The housing of a blade server is open above its two drives; this piece closes it there permanently and ties the side walls together. From the housing's lower front edge at mid-width (x right, y back, z up, mm), the walls' inner faces stand at x ±93, with 3.1 fixing holes at y 21 and 77, z 41.7, and eight air slots of 3.3 x 4.4 at 6.1 pitch, centred on y 49.3, z 41.1. The outer face lies at z 50.3 and must step down 3.7 beyond x 86.5; the drive bays reach z 44.7, and ears of the front grille fill the space from x ±90.85 to the walls as far back as y 13. A removable cover starts at y 83 with its underside at z 49.3, and slides 8 rearward before it lifts. A foam strip 6 wide and 2 high must seal under it, with no edge sliding across the foam. 50,000 are needed a year.

The plate has to brace two walls and carry a seal, with 4.6 mm of air above the drive bays. I stamp it in a progressive die from 1 mm galvanised coil, which needs no later coating. Its skirts lie against the inside of the walls down to z 36.5 and repeat their rivet holes and air slots. Both are cut away over the front 14.5 mm for the grille's ears.

The rear edge drops 2.4 mm to form a lip under the cover. That leaves 1.4 mm for the 2 mm foam, a squeeze of 30 %. The lip runs back to y 99, so the foam can lie from y 92 to 98. The cover's edge only travels from 83 to 91, so the cover is set down on the foam and its edge never crosses it. The step along the right edge follows the enclosure's guide and stiffens the sheet. A few small holes and slots pierce the top.

The part in CadQuery (millimetres):

```python
"""Top plate."""

import math

import cadquery as cq

T, BEND = 1, 0.8
HALF = 94
HEIGHT = 50.3
INSIDE = HALF - T
STEP, STEP_X = 3.7, 86.5  # the right edge is stepped down for the enclosure's guide
LEDGE = HEIGHT - STEP
SEAM = 81.5
COVER_Y = 83
RIVET_HOLE = 3.1
PLATE_RIVETS = [(21, 41.7), (77, 41.7)]
WALL_VENTS = dict(xSpacing=6.1, ySpacing=1, xCount=8, yCount=1)
WALL_VENT_AT, WALL_VENT = (49.3, 41.1), (3.3, 4.4)
COVER_SLIDE = 8
LIP_DROP, GASKET = 2.4, (172, 6, 2)
SEAM_GASKET_Y = COVER_Y + COVER_SLIDE + 1  # the cover is set down on it, and no edge slides over it


def block(x0, x1, y0, y1, z0, z1):
    return cq.Workplane(origin=(x0, y0, z0)).box(x1 - x0, y1 - y0, z1 - z0, centered=False)


def bent(plane, upper, lower, outside, amount, t=T, radius=BEND):
    """Sheet metal of one section, drawn by its two faces; outside lists the corners on the outside of a bend."""
    body = plane.polyline(upper + lower[::-1]).close().extrude(amount)
    inside = [p for p in upper[1:-1] + lower[1:-1] if p not in outside]
    for corners, r in ((outside, radius + t), (inside, radius)):
        middles = [plane.plane.toWorldCoords((x, y, amount / 2)).toTuple() for x, y in corners]
        edges = [body.edges(cq.selectors.NearestToPointSelector(p)).val() for p in middles]
        body = body.newObject(edges).fillet(r)
    return body


# the lid, stepped down along its right edge
upper = [
    (-INSIDE, 36.5), (-INSIDE, HEIGHT), (STEP_X, HEIGHT),
    (STEP_X, LEDGE), (INSIDE, LEDGE), (INSIDE, 36.5),
]
lower = [
    (-INSIDE + T, 36.5), (-INSIDE + T, HEIGHT - T), (STEP_X - T, HEIGHT - T),
    (STEP_X - T, LEDGE - T), (INSIDE - T, LEDGE - T), (INSIDE - T, 36.5),
]
plate = bent(
    cq.Workplane("XZ", origin=(0, SEAM, 0)),
    upper, lower, [upper[1], upper[2], lower[3], upper[4]], SEAM - 0.2,
)
for x0, x1 in ((-HALF, -90.7), (90.7, HALF)):  # room for the grille's ears
    plate = plate.cut(block(x0, x1, 0, 14.5, 0, HEIGHT))
plate = plate.cut(block(-89.5, 83, SEAM - 4, SEAM, 0, HEIGHT))

# lip under the cover
mitre = T / 2 * math.tan(math.radians(22.5))
lip_end = SEAM_GASKET_Y + GASKET[1] + 1
upper = [
    (SEAM - 5, HEIGHT), (SEAM - 2 + mitre, HEIGHT),
    (SEAM - 2 + LIP_DROP + mitre, HEIGHT - LIP_DROP), (lip_end, HEIGHT - LIP_DROP),
]
lower = [
    (SEAM - 5, HEIGHT - T), (SEAM - 2 - mitre, HEIGHT - T),
    (SEAM - 2 + LIP_DROP - mitre, HEIGHT - T - LIP_DROP), (lip_end, HEIGHT - T - LIP_DROP),
]
lip = bent(cq.Workplane("YZ", origin=(-88, 0, 0)), upper, lower, [upper[1], lower[2]], 169.5)
plate = plate.union(lip)

vents = (
    cq.Workplane("YZ")
    .center(*WALL_VENT_AT)
    .rarray(**WALL_VENTS)
    .rect(*WALL_VENT)
    .extrude(HALF, both=True)
)
rivets = cq.Workplane("YZ").pushPoints(PLATE_RIVETS).circle(RIVET_HOLE / 2).extrude(HALF, both=True)
plate = plate.cut(vents).cut(rivets)

openings = (
    cq.Workplane("XY", origin=(0, 0, HEIGHT))
    .pushPoints([(-87, 30), (-87, 70), (-11, 36), (-11, 70)])
    .circle(1.7)
    .pushPoints([(-81, 40), (81, 51), (79, 33), (79, 68)])
    .rect(2, 6)
    .pushPoints([(89.3, y) for y in (28, 34.5, 46, 58.5, 65, 71.5)])
    .rect(1.4, 3.5)
    .extrude(-STEP - T)
)
result = plate.cut(openings)
```
